This bed carries the sideways axis of a pick-and-place head, 25 a year. Datum: the front left fixing screw, at the seat; x right, y to the rear, z up, mm.

- **Fixing:** M8 screws from below at (0, 0), (0, 36), (130, 0) and (130, 36), entering 13.5. Two 5 mm pins at (-13, 37) and (117, 37), standing 6.5 high.
- **Ball rail:** 15 wide, 300 long, from x -55.5 along y 0, M3 screws every 40, the first at x -20.5. It must lie true to the motor rod. Two blocks, 32 wide, are pushed on from the left.
- **Motor rod:** 12 diameter, 300 long, M5 thread in each end, from x -39.5 at y 35, z 35.5.
- **Carriage:** its plate passes at z 58.5; a motor 32 wide runs along the rod.
- **End stops:** M8 x 1 shock absorbers, left at y 39, z 48.5, right at y 0, z 43.5. Each takes up to 1 kN.

Rail, motor rod and stops must stay true to each other, so all of them go into one trough milled from 6061: 330 x 80 mm and 56.5 mm high, 2 mm under the carriage.

The floor is 15 mm thick, enough for the M8 screws' 13.5 mm. A low edge on it, 1.5 mm high, aligns the rail. The motor rod sits between the end walls and is screwed from outside. A pocket of 300 mm would be just as long as the rod and leave it no play to go in. I therefore make the pocket 300.2 mm long, give or take 0.1, at the right wall's cost; shims at the rod's right end fill the gap of 0.1 to 0.3 mm, so that its screws don't bend the walls.

The guide blocks must enter from the left, so that end has an opening 34 mm wide. It weakens the wall that holds the left stop, which I therefore make 20 mm thick. 1 kN acting 33 mm above the floor then gives about 12 MPa in the 41 mm that remain. The right wall is whole, and the 9.7 mm that the longest pocket leaves of it is enough at about 26 MPa.

The long side walls are 5 mm. Three shallow grooves run along the front.

CAD program (build123d, mm):

```python
"""Cross bed. The brief's datum lies at x 190.5, y 106, z 0 in this program."""

import math
from functools import cache
from build123d import *

RIGHT = (1, 0, 0)
LEFT = (-1, 0, 0)
UP = (0, 0, 1)
DOWN = (0, 0, -1)
PITCH = {3: 0.5, 4: 0.7, 5: 0.8, 6: 1, 8: 1.25, 10: 1.5, 12: 1.75, 16: 2}
CORE = {3: 2.5, 4: 3.3, 5: 4.2, 6: 5, 8: 6.8, 10: 8.5, 12: 10.2, 16: 14}
CLEAR = {3: 3.4, 4: 4.5, 5: 5.5, 6: 6.6, 8: 9, 10: 11, 12: 13.5, 16: 17.5}
COUNTERBORE = {3: 6, 4: 8, 5: 10, 6: 11, 8: 14}
DRILL_POINT = math.tan(math.radians(31))  # 118 degrees
LEAD_IN, PRESS, SLIP = 0.5, 0.02, 0.01
PIN_L = {3: 10, 5: 16, 8: 24}  # a round dowel and a diamond pin locate each module on the one before it
BALL_RAIL = (15, 10)
RAIL_EDGE = (3, 1.5)
STOP_STROKE = 6
CLAMP_SCREW = 18
CLAMP_PIN = (13, 19)
SHORT_TOP = 1100
CROSS_STROKE = 120
COLUMNS_4, CROSS_Y = (190.5, 320.5), 124
TRAY_T = 9.53
BED, BED_FLOOR, BED_POCKET, BED_GROOVES = (131, 461, 84, 164, 1166), 15, (151, 451.2, 89, 159), (14, 28, 42)  # the pocket's length, 300.2 +-0.1, lets the motor rod of 300 in; shims fill the gap
CROSS_RAIL_Y = 106
CROSS_MOTOR = (345, 141)
CROSS_RAIL_X = 135
CROSS_RAIL_HOLES = tuple(range(35, 300, 40))
BOSSES = ((273, 317), (377, 424))
STRIKER = (280, 289, 135, 155, 15)
CARRIAGE_Z = 1168
STATOR_AXIS = 23
FREE_RUN = 2
CROSS_OVER = FREE_RUN + STOP_STROKE
BED_Z = SHORT_TOP + TRAY_T


def block(x0, x1, y0, y1, z0, z1, mode=Mode.ADD):
    with Locations(((x0 + x1) / 2, (y0 + y1) / 2, (z0 + z1) / 2)):
        Box(abs(x1 - x0), abs(y1 - y0), abs(z1 - z0), mode=mode)


def turned(profile, points=((0, 0, 0),), way=UP, mode=Mode.ADD):
    """Revolves an outline of (diameter, distance along way) at each point."""
    corners = [p for k, p in enumerate(profile) if p != profile[k - 1]]
    solid = Solid.revolve(Face(Wire.make_polygon([(d / 2, 0, z) for d, z in corners])), 360, Axis.Z)
    add([Plane(p, z_dir=way).location * solid for p in points], mode=mode)


def holes(profile, points, way):
    if points:
        turned([(0, 0), *profile, (0, profile[-1][1])], points, way, Mode.SUBTRACT)


def drilled(d, depth, points, way, blind=False):
    holes([(d, 0), (d, depth)] + [(0, depth + d / 2 * DRILL_POINT)] * blind, points, way)


def reamed(d, depth, points, way, blind=False):
    holes([(d + 2 * LEAD_IN, 0), (d, LEAD_IN), (d, depth)] + [(0, depth + d / 2 * DRILL_POINT)] * blind, points, way)


def pinned(d, points, way, press=False):
    """Blind holes for half a dowel each."""
    reamed(d - PRESS if press else d + SLIP, PIN_L[d] / 2 + 0.5, points, way, blind=True)


def tapped(size, depth, points, way):
    """A blind thread, with the tap drill two pitches deeper."""
    floor = depth + 2 * PITCH[size]
    holes([(size, 0), (size, depth), (CORE[size], depth), (CORE[size], floor), (0, floor + CORE[size] / 2 * DRILL_POINT)], points, way)


def counterbored(size, depth, grip, points, way):
    holes([(COUNTERBORE[size], 0), (COUNTERBORE[size], depth - grip), (CLEAR[size], depth - grip), (CLEAR[size], depth)], points, way)


def outline(corners):
    """A face through (x, y) or (x, y, radius) corners."""
    face = Face(Wire.make_polygon([c[:2] for c in corners]))
    for x, y, radius in (c for c in corners if len(c) == 3):
        face = face.fillet_2d(radius, [face.vertices().sort_by_distance((x, y, 0))[0]])
    return face


def rounded(x0, x1, y0, y1, radius):
    return outline([(x0, y0, radius), (x1, y0, radius), (x1, y1, radius), (x0, y1, radius)])


def along_z(face, z0, z1, mode=Mode.ADD):
    extrude(Plane.XY.offset(z0) * face, z1 - z0, dir=UP, mode=mode)


def against(way):
    return tuple(-v for v in way)


def clamp_screws(middle, way):
    return [(middle[0] + s * CLAMP_SCREW * way[1], middle[1] + s * CLAMP_SCREW * way[0]) for s in (-1, 1)]


def clamp_pins(middle, way, head=False):
    along, across = CLAMP_PIN[0], CLAMP_PIN[1] * (-1 if head else 1)
    return [(middle[0] + s * (along * way[0] - across * way[1]), middle[1] + s * (along * way[1] + across * way[0])) for s in (-1, 1)]


EDGE = (BALL_RAIL[0] / 2, BALL_RAIL[0] / 2 + RAIL_EDGE[0])
BED_SCREWS = [p for x in COLUMNS_4 for p in clamp_screws((x, CROSS_Y), RIGHT)]
BED_PINS = [max(clamp_pins((x, CROSS_Y), RIGHT, head=True), key=lambda p: p[1]) for x in COLUMNS_4]
BED_H = BED[4] - BED_Z
SLIDER_Z = CARRIAGE_Z - STATOR_AXIS - BED_Z
CROSS_STOPS = [((STRIKER[0] - CROSS_STROKE - CROSS_OVER, sum(STRIKER[2:4]) / 2, SLIDER_Z + 13), BED[0], LEFT),
               ((BOSSES[1][1] + CROSS_OVER, CROSS_RAIL_Y, SLIDER_Z + 8), BED[1], RIGHT)]


@cache
def make_cross_bed():
    x0, x1, y0, y1, _ = BED
    with BuildPart() as part:
        block(x0, x1, y0, y1, 0, BED_H)
        along_z(rounded(*BED_POCKET, 6.5), BED_FLOOR, BED_H, Mode.SUBTRACT)
        block(x0, BED_POCKET[0] + 10, BED_POCKET[2], 2 * CROSS_RAIL_Y - BED_POCKET[2], BED_FLOOR, BED_H, Mode.SUBTRACT)  # lets the guide blocks in
        block(BED_POCKET[0] + 20, BED_POCKET[1] - 20, *[CROSS_RAIL_Y + y for y in EDGE], BED_FLOOR, BED_FLOOR + RAIL_EDGE[1])
        pinned(5, [(*p, 0) for p in BED_PINS], UP)
        for z in BED_GROOVES:
            block(x0, x1, y0, y0 + 2, z - 2.5, z + 2.5, Mode.SUBTRACT)
        drilled(8, BED_FLOOR, [(x, y, 0) for x, y in BED_SCREWS], UP)
        tapped(3, 8, [(CROSS_RAIL_X + x, CROSS_RAIL_Y, BED_FLOOR) for x in CROSS_RAIL_HOLES], DOWN)
        counterbored(5, BED_POCKET[0] - x0, 10, [(x0, CROSS_MOTOR[1], SLIDER_Z)], RIGHT)
        drilled(CLEAR[5], x1 - BED_POCKET[1], [(x1, CROSS_MOTOR[1], SLIDER_Z)], LEFT)
        for (_, y, z), end, way in CROSS_STOPS:
            drilled(8, BED_POCKET[0] - x0, [(end, y, z)], against(way))
    return part.part


result = make_cross_bed()
```
